We need the foot of a small rotary stage that bolts to a flat breadboard with M6 holes on a 25 mm grid. Take the stage's vertical axis as x = y = 0, y to the rear, z up from the breadboard.

Four round posts, 12 mm in diameter with M5 threads in their ends, stand at x = ±41, y = -32 and +45. Their lower ends are at z = 7. A motor 56.4 mm square hangs on the axis down to z = 1. Behind it a cable hood 19 mm wide reaches y = 41.2, and its grommet y = 44.2. The 6 mm cable leaves rearward, centred at z = 12.

The stage weighs 1.7 kg and carries 30 N at 50 mm radius, with 1.2 N m about the axis. Stay within 60 mm of the axis in x and y. Indoor use, 600 a year.

The motor reaches almost to the breadboard, so the base has to be a frame round it. I mill it from 8 mm 6061 plate and anodise it black. At 8 mm it stays 1 mm below the cable.

The opening is 64 × 77 mm, from y = -32 to +45. That leaves 3.8 mm beside and in front of the motor and 0.8 mm behind the grommet. The outline is 100 × 95 mm, which puts 9 mm between each post's centre and the edges.

Each post stands in a recess 12.1 mm wide and 1 mm deep that locates it. From below, counterbores 5.3 mm deep sink the 5 mm heads of M5 screws, so the base sits flat. Only 1.7 mm remains under each head, but the post's end backs it, so it is squeezed and not bent.

Four 6.6 mm holes on 75 × 25 mm take the breadboard's M6 screws.

The model, in CadQuery:

```python
"""Base."""

import cadquery as cq

EDGE = 0.5  # chamfer of the outline's and the opening's edges
LEAD = 0.3  # lead-in of holes
CLEARANCE = {3: 3.4, 4: 4.5, 5: 5.5, 6: 6.6}
COUNTERBORE = {3: 6.0, 4: 7.5, 5: 9.5}
PLATE_W, PLATE_D, PLATE_T, PLATE_R = 100, 95, 8, 3
PLATE_FRONT = 41  # axis to front edge; the extra depth behind takes the motor's cable outlet
PLATE_Y = PLATE_D / 2 - PLATE_FRONT
RIM = 9  # edge to posts, and to the base's opening at front and rear
OPENING_W, OPENING_D, OPENING_R = 64, PLATE_D - 2 * RIM, 6
MOUNT_M, MOUNT_X, MOUNT_Y, MOUNT_MID = 6, 75, 25, 4  # M6 breadboard with a 25 mm grid
MOUNTS = [(i * MOUNT_X / 2, MOUNT_MID + j * MOUNT_Y / 2) for i in (-1, 1) for j in (-1, 1)]
POST_M = 5
POST_SEAT_D, POST_SEAT = 12.1, 1  # locating recess for each post
LOWER_SINK = 5.3
POSTS = [(i * (PLATE_W / 2 - RIM), PLATE_Y + j * (PLATE_D / 2 - RIM)) for i in (-1, 1) for j in (-1, 1)]


def rounded_plate(width, depth, radius):
    return (
        cq.Workplane("XY", origin=(0, PLATE_Y, 0))
        .rect(width, depth)
        .extrude(PLATE_T)
        .edges("|Z")
        .fillet(radius)
    )


def hole_rims(part, face):
    """The full circles on a face, without the arcs of its rounded corners."""
    return part.faces(face).edges("%CIRCLE").filter(lambda e: e.IsClosed())


underside = cq.Workplane("XY")
top = cq.Workplane("XY", origin=(0, 0, PLATE_T))

base = (
    rounded_plate(PLATE_W, PLATE_D, PLATE_R)
    .cut(rounded_plate(OPENING_W, OPENING_D, OPENING_R))
    .faces("<Z or >Z")
    .edges()
    .chamfer(EDGE)
)

# Counterbores for the post screws, from below
base = base.copyWorkplane(underside).pushPoints(POSTS).circle(COUNTERBORE[POST_M] / 2).cutBlind(LOWER_SINK)
base = hole_rims(base, "<Z").chamfer(LEAD)

# Mounting holes and post seats, from above
base = base.copyWorkplane(top).pushPoints(MOUNTS).hole(CLEARANCE[MOUNT_M])
base = base.copyWorkplane(top).pushPoints(POSTS).circle(POST_SEAT_D / 2).cutBlind(-POST_SEAT)
base = hole_rims(base, ">Z").chamfer(LEAD)

base = base.copyWorkplane(top).pushPoints(POSTS).hole(CLEARANCE[POST_M])

result = base
```
